A glass tube with a flower stands in the metal bore of a walking vase. At the mouth something must keep the glass from knocking on the metal, yet let an attendant lift it out.

Measured down from the mouth's plane, on the bore's axis:
1. Bore 20 mm, with a 1 mm, 45 degree flare at the edge and a groove of 21.2 mm from 2.5 to 5 mm down.
2. Tube 18 mm across, its rim 0.5 mm down. It goes in and out from above.
3. The part's drag on the glass should be about 1 N, besides the weight of tube, water and flower, at most 0.9 N. Finger and thumb first raise the tube through windows low in the vase's sides, since its rim can't be grasped in the mouth.
4. The part stays in the bore when the tube is drawn out.
5. It gets wet daily, and is washed.

Twelve a year.

Two grips are needed: a firm one on the metal and a light one on the glass. One moulded silicone ring, 8 mm high, can give both, and water doesn't harm it.

On the outside a bead of 21 mm sits in the groove with 0.1 mm of play. It must squeeze 0.5 mm a side through the bore. Its lower flank is sloped for pushing in; its upper flank is square, and holds when the tube is pulled up. The top edge flares to fill the bore's chamfer.

Inside, the ring clears the glass by 0.4 mm a side. Only a lip at the bottom touches, 0.6 mm thick and 17.4 mm across, so the tube spreads it by 0.3 mm a side. Behind the lip there is 0.7 mm of room to the bore, so it bends and isn't crushed, which keeps the force low. The 1 N is an estimate to be tested.

The part in build123d (millimetres):

```python
"""Tube collar. A silicone ring whose bead snaps into the mouth. Its thin lip steadies the glass with about 1 N:
finger and thumb raise the tube through the lowest windows until its rim can be taken.
Origin on the axis at the ring's lower end, 8 mm below the mouth's plane; z points up, out of the bore."""

from build123d import *

BORE_D = 20
BORE_LEAD_IN = 1
TUBE_D = 18
COLLAR_H = 8
COLLAR_OUT, COLLAR_IN, LIP_IN, LIP_T, LIP_H = BORE_D + 0.1, TUBE_D + 0.8, TUBE_D - 0.6, 0.6, 2.5  # the lip has room behind it
GROOVE_D, GROOVE_TOP, GROOVE_W, BEAD_PLAY = 21.2, 2.5, 2.5, 0.1  # in the bore, for the collar's bead


def outline(corners, r=0):
    """A closed outline. A corner is (x, y), rounded by r, or (x, y, radius)."""
    with BuildSketch() as sketch:
        with BuildLine():
            Polyline(*[c[:2] for c in corners], close=True)
        make_face()
        for x, y, radius in ((*c, r)[:3] for c in corners):
            if radius:
                fillet(sketch.vertices().sort_by_distance((x, y, 0))[0], radius)
    return sketch.sketch


bead, bead_top = GROOVE_D / 2 - BEAD_PLAY, COLLAR_H - GROOVE_TOP - BEAD_PLAY
bead_low, wall_in, wall_out = COLLAR_H - GROOVE_TOP - GROOVE_W + BEAD_PLAY, COLLAR_IN / 2, COLLAR_OUT / 2
with BuildPart() as collar:
    with BuildSketch(Plane.XZ):
        add(outline([(LIP_IN / 2, 0), (LIP_IN / 2 + LIP_T, 0), (wall_in + LIP_T, LIP_H), (wall_out, bead_low), (bead, bead_low + 1), (bead, bead_top),
                     (wall_out, bead_top), (wall_out, COLLAR_H - BORE_LEAD_IN), (BORE_D / 2 + BORE_LEAD_IN, COLLAR_H), (wall_in, COLLAR_H), (wall_in, LIP_H)]))
    revolve(axis=Axis.Z)

result = collar.part
```
